- Bearing wall inside the drive box of a circuit breaker, 2,000 a year.
- (x, z) from the pole axes and the underside. Box inside: floor z = 4, roof 434, back x = 150, sloping below z = 221 to (97, 62); front rail x = 306. The floor turns up there with an inside radius of 4 mm. Floor and rail are 4 mm thick, with 12.2 x 6.2 mm slots for tenons at x = 124 and 250 in the floor and at z = 423 in the rail.
- Main shaft, 30 mm, enters from the front with its cranks to (170, 123). A half bearing on M6 screws at (155, 152) and (185, 152) takes 2.5 kN upward.
- Charging shaft enters likewise, its wheels fitted, to (240, 263). Bearing housing: 44 mm spigot, three M6 at radius 38 (55°, 125°, 270°).
- Cam lever pin: 12 mm, (172, 216).
- Needle bearing: 19 mm outside, (250, 202).
- Pawl lifter: M8 screw, (195, 315).
- A pin with a 19 mm head passes sideways at (275, 26), coming from the front at 19°.
- Microswitch: M3 at (265.7, 152.4), (272, 176.1), adjustable by 1 mm. A 5 mm pin is inserted through (255, 174).
- Wiring passes (166, 350).

Two loaded shafts must enter this wall from the front, so it has two open throats instead of bearing holes. The lower one is 34 mm wide for the 30 mm main shaft. The upper one is 44 mm wide, and its round end locates the spigot of the bearing housing, which is then screwed to the face.

The plate is 6 mm S235, cut by laser. Under the half bearing's 2.5 kN, each M6 screw presses on its thread with about 1,250 N / (6 x 6 mm²) = 35 MPa.

The lever pin's hole and the needle bearing's 18.97 mm press seat are reamed in line with the other walls after welding. Tenons in floor and front rail locate the wall for welding.

A sloping 22 mm slot lets the headed pin in from the front. The microswitch has 5 mm holes for its M3 screws, which give the 1 mm of setting each way. An 8 mm hole passes the 5 mm pin. Windows reduce mass and lead the wiring through.

The model, in OpenSCAD:

```openscad
// Cam wall, drawn lying flat: x is the brief's x, and y is the brief's z

$fn = 96;

SIDES = [-1, 1];
SHEET = 4;
BEND_R = 4;
REAR_X = -84;
BACK_X = 146;
FRONT_X = 310;
SHELF_Z = 66;
ROOF_Z = 438;
SLOPE_FOOT = [94, SHELF_Z];
SLOPE_TOP = [BACK_X, 222];
WALL = 6;  // the plate's thickness
WALL_X = [110, 304];
RAIL_H = 22;
WIRE_WINDOW = [160, 202, 328, 416];
DRIVER_HOLE = 8;
FOOT_WINDOW = [128, 240, 22, 86];
HEAD_WINDOW = [220, 286, 328, 416];
WINDOW_CORNER = 12;
RAIL_Z = ROOF_Z - SHEET - RAIL_H / 2;
TENON_X = [124, 250];
TENON_W = 12;
TENON_L = 3.5;
MAIN = [170, 123];
MAIN_D = 30;
PIN_D = 12;
SPIGOT_D = 44;
HOUSING_BOLTS = [for (a = [55, 125, 270]) polar([0, 0], 38, a)];  // none lies behind the housing, so a spanner reaches each from the front
SADDLE_SCREWS = [for (s = SIDES) [s * 15, 29]];
CHARGE = [240, 263];
CAM_PIVOT = [172, 216];
ANCHOR = [275, 26];
LIFTER_ANGLE = 131;
LIFTER = polar(CHARGE, 68.5, LIFTER_ANGLE);
RELEASE = [250, 202];
RELEASE_TILT = 10;
SHAFT_NEEDLES_SEAT = 18.97;
POST_D = 5;
POST_ARM = 28;
PADDLE_POST = polar(RELEASE, POST_ARM, -90 + RELEASE_TILT);
MICRO_HOLES = [for (s = SIDES) [s * 11.1, -s * 5.15]];
MICRO_HINGE = [-11.5, 8.2];
MICRO_LEVER = [26, 0.9];
MICRO_TILT = 6.89;
MICRO_PRESS = 6;
MICRO_SET = MICRO_TILT - MICRO_PRESS;
SWITCH_PIN_AT = 24;
LATCH_SWITCH_HOLE = 5;
LATCH_SWITCH_ANGLE = 90 + RELEASE_TILT;
LATCH_SWITCH = PADDLE_POST - turn(
    MICRO_HINGE + turn([SWITCH_PIN_AT, MICRO_LEVER[1] + POST_D / 2 + 0.02], MICRO_SET),
    LATCH_SWITCH_ANGLE);
LATCH_SWITCH_SCREWS = [for (p = MICRO_HOLES) LATCH_SWITCH + turn(p, LATCH_SWITCH_ANGLE)];
CLEAR_M8 = 9;
eps = 0.01;

function polar(centre, radius, angle) = centre + radius * [cos(angle), sin(angle)];

function turn(p, angle) = [
    p[0] * cos(angle) - p[1] * sin(angle),
    p[0] * sin(angle) + p[1] * cos(angle)
];

function around(centre, places) = [for (p = places) centre + p];

module field(x0, x1, y0, y1, corner = 0) {
    translate([x0, y0])
        if (corner > 0)
            translate([corner, corner])
                offset(r = corner)
                    square([x1 - x0 - 2 * corner, y1 - y0 - 2 * corner]);
        else
            square([x1 - x0, y1 - y0]);
}

// Two round ends and the tangents between them.
module slot(start, end, r) {
    hull()
        for (p = [start, end])
            translate(p) circle(r);
}

module holes(diameter, places) {
    for (p = places)
        translate(p) circle(d = diameter);
}

// The side view of the room inside the frame, running out past the front.
module frame_room() {
    offset(r = BEND_R)
        offset(r = -(2 * BEND_R + SHEET))
            offset(delta = BEND_R)
                polygon([
                    [REAR_X, 0], [2 * FRONT_X, 0], [2 * FRONT_X, ROOF_Z], [BACK_X, ROOF_Z],
                    SLOPE_TOP, SLOPE_FOOT, [REAR_X, SHELF_Z]
                ]);
}

// A partition with its tenons.
module wall_blank() {
    intersection() {
        frame_room();
        field(WALL_X[0], WALL_X[1], 0, ROOF_Z);
    }
    for (x = TENON_X)
        translate([x, SHEET]) square([TENON_W, 2 * TENON_L], center = true);
    field(WALL_X[1] - eps, FRONT_X - SHEET + TENON_L, RAIL_Z - TENON_W / 2, RAIL_Z + TENON_W / 2);
}

module cam_wall() {
    linear_extrude(WALL)
        difference() {
            wall_blank();

            // the main shaft enters its throat from the front
            slot(MAIN, [FRONT_X, MAIN[1]], (MAIN_D + 4) / 2);
            for (w = [WIRE_WINDOW, FOOT_WINDOW, HEAD_WINDOW])
                field(w[0], w[1], w[2], w[3], WINDOW_CORNER);

            holes(2 * BEND_R, [[WALL_X[1], SHEET]]);  // a corner clears the floor's bend
            holes(PIN_D, [CAM_PIVOT]);
            holes(SHAFT_NEEDLES_SEAT, [RELEASE]);
            holes(CLEAR_M8, [LIFTER]);
            holes(DRIVER_HOLE, [PADDLE_POST]);
            holes(LATCH_SWITCH_HOLE, LATCH_SWITCH_SCREWS);
            holes(6, concat(around(CHARGE, HOUSING_BOLTS), around(MAIN, SADDLE_SCREWS)));

            slot(ANCHOR, [FRONT_X, ANCHOR[1] + 12], 11);  // the anchor pin's way in
            slot(CHARGE, [FRONT_X, CHARGE[1]], SPIGOT_D / 2);
        }
}

cam_wall();
```
